Background: paper cups in a drone's magazine roll down a sloping floor from the rear wall to a metering wheel. Each aircraft has two such floors, so 120 a year.

Requirements, from the wheel's axis, y to the rear and z up:
- The upper face starts at the rear wall's inner face, (156.5, 64), and falls 26° toward the wheel, which has a radius of 36 mm.
- The side walls stand 88 mm apart. Slots for tabs, 14.4 mm long and at least 1.7 mm wide, are centred 24.8 and 82.8 mm down the slope. The outer faces of the sides are 91 mm apart at most.
- A shelf supports the floor from 104 to 130 mm down, 1.7 mm below its upper face.
- The rear wall ends at z = 53. Floor and wall must stand together as one unit before the sides close.
- Up to 5 N of cups rest on it.

The slots and the shelf both suit a 1.5 mm sheet. Polycarbonate takes a tight hot bend and knocks without cracking, so the ramp is cut with its tabs and then bent once. A water jet cuts it, as a laser would char the edges and leave them stressed where the cement goes.

That bend makes the corner with the wall. The upper end turns down through 116°, at an inside radius of 1.5 mm, into a lip with about 6 mm of straight length. The lip lies flat on the wall down to its foot and is cemented there. Ramp and wall then stand square without a fixture.

The ramp is 87.8 mm wide, 0.1 mm short of each side. Two tabs on each edge carry it. They span 96 mm, so they stand proud of both sides, and their 3 mm tapered tips find the slots.

It ends 131 mm down the slope, just past the shelf. About 3 mm remains to the wheel, far too little for a cup to enter.

The part in OpenSCAD (millimetres):

```openscad
/* Rear ramp, drawn upside down: x runs down the slope from the start of the bend, 4.8 mm from the corner with the wall; y runs across; z points down from the upper face. */

$fn = 96;

SPACER_L = 89;
MAGAZINE_X = 133.5;
FRAME_T = 1;
PANE_T = 1;
WALL_T = 1.5;
BEND_R = 1.5;
KNEE_Z = 64;
WALL_FOOT = 53;
RAMP_ANGLE = 26;  // the ramps end at two heights, so that their rows of cups can't prop each other
TAB_L = 14;
TAB_PROUD = 2;
TAB_TAPER = 3;
ROOM_W = SPACER_L - PANE_T;
INNER_X = MAGAZINE_X - ROOM_W / 2 - PANE_T - FRAME_T;
RAMP_TO = 131;
RAMP_FROM = (BEND_R + WALL_T) * tan(45 + RAMP_ANGLE / 2);  // where the bend to the lip begins
TABS = [20, 78];

// The straight length of the ramp's lip.
RAMP_LIP = KNEE_Z - RAMP_FROM * sin(RAMP_ANGLE) - (WALL_T + BEND_R) * cos(RAMP_ANGLE) - WALL_FOOT;

function polar(radius, degrees) = radius * [cos(degrees), sin(degrees)];

// A tab through both sides, tapered at its tips.
module tab() {
    x = TAB_L / 2;
    y = MAGAZINE_X - INNER_X + TAB_PROUD;
    polygon([
        [-x, -y + TAB_TAPER], [-x + TAB_TAPER, -y],
        [x - TAB_TAPER, -y], [x, -y + TAB_TAPER],
        [x, y - TAB_TAPER], [x - TAB_TAPER, y],
        [-x + TAB_TAPER, y], [-x, y - TAB_TAPER]
    ]);
}

// A strip along x, as wide as the magazine inside, whose tapered tabs reach through both sides.
module tabbed_wall(length, tabs) {
    width = ROOM_W - 0.2;
    linear_extrude(WALL_T) {
        translate([0, -width / 2]) square([length, width]);
        for (along = tabs) translate([along, 0]) tab();
    }
}

// The section of the bend and the lip, with a short root inside the ramp.
module lip_section() {
    centre = [0, BEND_R + WALL_T];
    turn = 90 + RAMP_ANGLE;
    along = polar(RAMP_LIP, 180 - turn);
    outer = [for (a = [0:2:turn]) centre + polar(BEND_R + WALL_T, -90 - a)];
    inner = [for (a = [turn:-2:0]) centre + polar(BEND_R, -90 - a)];
    polygon(concat(
        [[WALL_T, 0]],
        outer,
        [outer[len(outer) - 1] + along, inner[0] + along],
        inner,
        [[WALL_T, WALL_T]]
    ));
}

union() {
    tabbed_wall(RAMP_TO - RAMP_FROM, TABS);
    rotate([90, 0, 0])
        linear_extrude(ROOM_W - 0.2, center = true)
            lip_section();
}
```
